- Guides the free end of the steering bar in a small research car, so that the bar moves parallel to itself.
- Turns on an upright post of 7.94 mm. Heights from the post's shoulder: free length 0 to 25.0 mm, with a fixed plate above.
- The bar's pivot is a screw with a 3.97 mm shoulder, 25 mm from the post's axis. The shoulder spans 10.76 to 15.76 mm, with the bar below it and the screw's head above.
- Swings about 20 degrees each way.
- Take 80 N at the pivot, the bar's force when the servo stalls.
- Play here shows up as wander at the wheels.
- No grease, indoors. 100 a year.

Wander comes from tilt as much as from loose bores, so the hub uses nearly the whole post: 24.7 mm of 25.0, with 0.3 mm left to turn freely. The bore is reamed to 8.00 mm. Its 0.06 mm of play over that length lets the pivot rise or fall by only about 0.06 mm.

The arm is 4.6 mm thick and leaves 0.2 mm above and below on the screw's shoulder. It lies within 1 mm of the hub's mid-height, so the bar hardly tips the crank. At 80 N the 4 mm eye sees 80 / (4 x 4.6) = 4.3 MPa, and the post's bore 0.4 MPa. PA12 bears both and runs dry on metal.

At 100 a year I print it in nylon powder and ream both holes, as printed bores are too rough for a pivot. The hub is 13 mm across, and the arm tapers from nearly that width to a 9 mm eye.

The model, in build123d:

```python
"""Idler crank. It turns about z, and the post's shoulder lies at z = 6."""

from build123d import *

CASE_TOP = 27
EYE_R = 4.5
PRINT_PLAY = 0.3
SHOULDER_SCREW = (4, 5, 5)
TOWER_T = 4
TRACK_ARM_T = 6
BALL_H = 9
BALL_Z = TRACK_ARM_T / 2 + BALL_H / 2
CRANK_ARM = 25
BAR_T = 4.76
BAR_Z = BALL_Z + BALL_H / 2
CRANK_Z = (BAR_Z + BAR_T + 0.2, BAR_Z + BAR_T + 4.8)  # underside and top of its arm
CRANK_BORE = 8
CRANK_D = 13
CRANK_FOOT = 6
BRACE_Z = CASE_TOP + TOWER_T
Z = Vector(0, 0, 1)
CUT = Mode.SUBTRACT
BASE = (Align.CENTER, Align.CENTER, Align.MIN)


def facing(point, direction):
    """The place at a point whose z points along the direction."""
    return Location(Plane(origin=Vector(point), z_dir=Vector(direction)))


def boss(start, direction, d, length, mode=Mode.ADD):
    with Locations(facing(start, direction)):
        Cylinder(d / 2, length, align=BASE, mode=mode)


arms = [(-90, CRANK_ARM, SHOULDER_SCREW[0])]

with BuildPart() as crank:
    boss((0, 0, CRANK_FOOT), Z, CRANK_D, BRACE_Z - PRINT_PLAY - CRANK_FOOT)
    for angle, length, d in arms:
        root, tip = CRANK_D / 2 - 0.3, EYE_R - 0.1
        with BuildSketch(Plane.XY.offset(CRANK_Z[0]).rotated((0, 0, angle))):
            Polygon((0, -root), (length, -tip), (length, tip), (0, root), align=None)
            with Locations((length, 0)):
                Circle(EYE_R)
                Circle(d / 2, mode=CUT)
        extrude(amount=CRANK_Z[1] - CRANK_Z[0])
    Hole(CRANK_BORE / 2)

result = crank.part
```
